A driverless pallet stacker stands on two support legs that reach under its load, each inside a hollow fork; we need 400 a year. Measured along the leg from the front face of the base's cross plate, that plate takes the first 15.9 mm, the mast's foot is welded to the outer flank up to 130 mm, and the load wheels' pivot pin is at 865 mm, pushing up with 7.2 kN. The wheels sweep 95 mm round the pin, which sits in two cheek plates welded to the leg's flanks with their inner faces 88.9 mm apart; the lowered carriage lands on the leg's top, 78.3 mm above the floor, in a space 105 mm wide between the fork's ribs, and the underside must stay 15 mm off the floor.

The cheeks set the width at 88.9 mm and the carriage's landing sets the top, so only depth and length are mine. The leg is a cantilever from the mast's foot: 7.2 kN at 735 mm is 5.3 kN m. A solid flat bar 60.3 mm deep has a section modulus of 53 900 mm³ and so sees 98 MPa, comfortable for S355, and bends under 3 mm at the pin. Its underside is then 18 mm above the floor.

A welded box would save mass but add long seams in a part that has to stay straight. Bar needs one saw cut at each end. I stop it at 760 mm, 10 mm short of the wheels' sweep, and leave 8 mm to the ribs on each side. There are no holes, since everything is welded on; the end edges get a 0.3 mm break.

The part in CadQuery (millimetres):

```python
"""Leg. Support leg, nested under a fork"""

import cadquery as cq

T16 = 15.88
EDGE_BREAK = 0.3  # on the cut edges that a hand meets
MAST_REAR = -35
CHANNEL_W = 114.3
MAST_FRONT = MAST_REAR - CHANNEL_W
LEG_W = 88.9
LEG_H = 60.325
LEG_START = MAST_FRONT - T16
LEG_END = 595

leg = (
    cq.Workplane("YZ")
    .rect(LEG_W, LEG_H)
    .extrude(LEG_END - LEG_START)
    .faces("<X or >X")
    .edges()
    .chamfer(EDGE_BREAK)
)

result = leg
```
